Please design a track piece, 1070 mm long, for a 25 kg inspection robot that hangs beneath it. We need 200 a year.

Heights count from the running face, lengths from the entry end.
- Load wheels run 17 to 36 mm either side of the centre line, their treads bearing from 19 to 34 mm, up to 370 N each. Sprung rollers of 28 mm press up below them with 151 N. Off the track they rise 2 mm, and must be led under it as the robot is run on.
- Guide rollers of 20 mm have upright axes 45 mm off centre. Safety hooks leave 11.5 mm of height round the running flange.
- The robot's covers reach 54 mm up on both sides; the ceiling hangers must clear them. Hangers: at 270 and 970, two M8 bolts each, 38 apart.
- A contact line slides in underneath by a T-rib, neck 7.4, head 12.4 wide and 1.6 thick, 3.7 high overall. One M4 screw fixes it at 535.
- End buffers: M6 at 25 and 1057, 20.5 off centre.
- Switch flags: M5 at 172, 272, 765 and 865, 27 up.

Rooms run from -20 to 55 °C.

A constant section with a slot along it suits an extrusion, so I use 6063-T6, sawn and drilled. It is an I section. The lower flange is 69.5 mm wide, which leaves each guide roller 0.25 mm, and 9.5 mm thick, so the hooks have 1 mm above and below. Its edges end 1.25 mm short of the wheels' outer faces, but beyond their treads.

An ordinary extrusion of this width can come out more than 0.5 mm too wide, and would then jam between the guide rollers, which stand 70 mm apart. I therefore order the flange's width as 69.5 ± 0.4 mm, a limit to settle with the extruder before the die is cut. That leaves each roller at least 0.05 mm, and at 69.1 mm the flange's edges still lie 0.55 mm beyond the treads.

Strength does not set the height: 245 N in the middle of 700 mm gives 43 N m and under 2 MPa. The covers do. At 80 mm overall, the top flange's upper face lies 70.5 mm above the running face, 16 mm over them.

The T-slot is 8 mm at the neck, 13 mm wide inside and 4 mm deep, which leaves 5.5 mm of flange above it. The line slides in and can grow from its one screw.

The entry end is cut back at 60° from upright. That alone would leave a 30° knife edge for the sprung rollers, so it is bevelled 8 mm underneath. They meet the bevel's lower edge 2 mm below their tops, and their own curve leads them down under it in 7 mm of travel. The buffer holes are chamfered 0.5 mm underneath, because those rollers cross them.

The model, in CadQuery:

```python
"""Rail. The model's x counts from the entry end and its z from the running face. RAIL_HANGERS and LINE_FIX count from the entry end too; the other constants for places count in the robot's own axes,
where the entry end is at x = -182 and the running face at z = 703."""

import math
import cadquery as cq

RUN_Z = 703  # running face of the lower flange
RAIL_START, RAIL_LENGTH, RAIL_NOSE, RAIL_LEAD_IN = -182, 1070, 60, 8  # the entry end is cut back at this angle and chamfered underneath
RAIL_W, RAIL_FLANGE, RAIL_WEB, RAIL_H, RAIL_TOP_W, RAIL_TOP_T = 69.5, 9.5, 8, 80, 60, 6  # RAIL_W is ordered to ± 0.4, as the guide rollers stand 70 apart
RAIL_EDGE, RAIL_FEATHER, RAIL_FILLET = 0.8, 1, 3  # radii of the extrusion's outer corners and of the top flange's nose, and the legs of the straight 45° fillets at the web
RAIL_HANGERS, HANGER_HOLE = (270, 970), 9  # from the entry end
RAIL_CHAMFER = 0.5  # at the holes in the flanges' outer faces; the counter rollers cross those of the buffers as the robot is run on
LINE_SLOT = (8, 1.8, 13, 4)
LINE_FIX = RAIL_LENGTH / 2  # one screw fixes the line here, and it grows toward both ends
TRAVEL = (-5, 700)
STOP_L = 16
STOP_PAD = 48
STOP_FACE = 2
STOP_Y = 20.5
FLAG, FLAG_Z, FLAG_PITCH, FLAG_OVER = (130, 16, 8), 730, 100, 9  # marks an end zone on the web for the travel switch
BOGIE_X = 75
BOGIE_L = 72
WHEEL_D = 38
HOOK_T = 6
TRAVEL_SWITCH_X = -11
CLEAR = {2.5: 2.9, 3: 3.4, 4: 4.5, 5: 5.5, 6: 6.6}
SIDES = (-1, 1)


def rail_section():
    """Half of the I section about the running face: (y, z)."""
    web, top, (neck, lip, wide, deep) = RAIL_WEB / 2, RAIL_H - RAIL_FLANGE, LINE_SLOT
    slot = [(y, z - RAIL_FLANGE) for y, z in ((wide / 2, deep), (wide / 2, lip), (neck / 2, lip), (neck / 2, 0))]
    return [*slot, (RAIL_W / 2, -RAIL_FLANGE), (RAIL_W / 2, 0), (web + RAIL_FILLET, 0), (web, RAIL_FILLET), (web, top - RAIL_TOP_T - RAIL_FILLET),
            (web + RAIL_FILLET, top - RAIL_TOP_T), (RAIL_TOP_W / 2, top - RAIL_TOP_T), (RAIL_TOP_W / 2, top)]


STOP_REACH = STOP_L / 2 + STOP_PAD + STOP_FACE
STOP_X = {-1: -BOGIE_X - WHEEL_D / 2 + TRAVEL[0] - STOP_REACH, 1: BOGIE_X + BOGIE_L / 2 + HOOK_T + TRAVEL[1] + STOP_REACH}
STOP_SCREWS = [(x, s * STOP_Y) for x in STOP_X.values() for s in SIDES]
FLAGS_X = [TRAVEL_SWITCH_X + at + end * (FLAG_OVER - FLAG[0] / 2) for end, at in zip(SIDES, TRAVEL)]
FLAG_SCREWS = [x + s * FLAG_PITCH / 2 for x in FLAGS_X for s in SIDES]

nose, under = RAIL_H * math.tan(math.radians(RAIL_NOSE)), RAIL_H - RAIL_FLANGE - RAIL_TOP_T
half = rail_section()
rail = (
    cq.Workplane("YZ")
    .polyline([*half, *[(-y, z) for y, z in half[::-1]]])
    .close()
    .extrude(RAIL_LENGTH)
    .edges("|X")
    .filter(lambda e: abs(e.Center().y) > RAIL_TOP_W / 2 - 1)
    .fillet(RAIL_EDGE)
)

# the entry end
for points in (
    [(0, -RAIL_FLANGE), (nose, RAIL_H - RAIL_FLANGE), (0, RAIL_H - RAIL_FLANGE)],
    [(0, -RAIL_FLANGE), (RAIL_LEAD_IN, -RAIL_FLANGE), (0, RAIL_LEAD_IN - RAIL_FLANGE)],
):
    rail = rail.cut(cq.Workplane("XZ").polyline(points).close().extrude(RAIL_W, both=True))

# the top flange's feather edge is rounded back
feather = nose * (1 - RAIL_TOP_T / RAIL_H)
slope = math.radians(90 - RAIL_NOSE)
tangent = RAIL_FEATHER / math.tan(slope / 2)
tip = RAIL_FEATHER / math.sin(slope / 2) - RAIL_FEATHER  # from the sharp edge to the middle of the rounding
for s in SIDES:
    rail = rail.cut(
        cq.Workplane("XZ", origin=(0, s * (RAIL_WEB / 2 + RAIL_FILLET), 0))
        .moveTo(feather, under)
        .lineTo(feather + tangent, under)
        .threePointArc(
            (feather + tip * math.cos(slope / 2), under + tip * math.sin(slope / 2)),
            (feather + tangent * math.cos(slope), under + tangent * math.sin(slope)),
        )
        .close()
        .extrude(-s * RAIL_TOP_W / 2)
    )

rail = (
    rail.faces("<Z")
    .workplane(origin=(0, 0, 0))
    .pushPoints([(x - RAIL_START, y) for x, y in STOP_SCREWS])
    .cskHole(CLEAR[6], CLEAR[6] + 2 * RAIL_CHAMFER, 90, depth=RAIL_FLANGE)
)
rail = rail.cut(
    cq.Workplane("XZ")
    .pushPoints([(x - RAIL_START, FLAG_Z - RUN_Z) for x in FLAG_SCREWS])
    .circle(CLEAR[5] / 2)
    .extrude(RAIL_WEB / 2, both=True)
)
rail = rail.cut(cq.Workplane("XY", origin=(LINE_FIX, 0, LINE_SLOT[3] - RAIL_FLANGE)).circle(4 / 2).extrude(10))
rail = (
    rail.faces(">Z")
    .workplane(origin=(0, 0, 0))
    .pushPoints([(x, s * 19) for x in RAIL_HANGERS for s in SIDES])
    .cskHole(HANGER_HOLE, HANGER_HOLE + 2 * RAIL_CHAMFER, 90, depth=RAIL_TOP_T)  # for the ceiling hangers' M8 bolts
)

result = rail
```
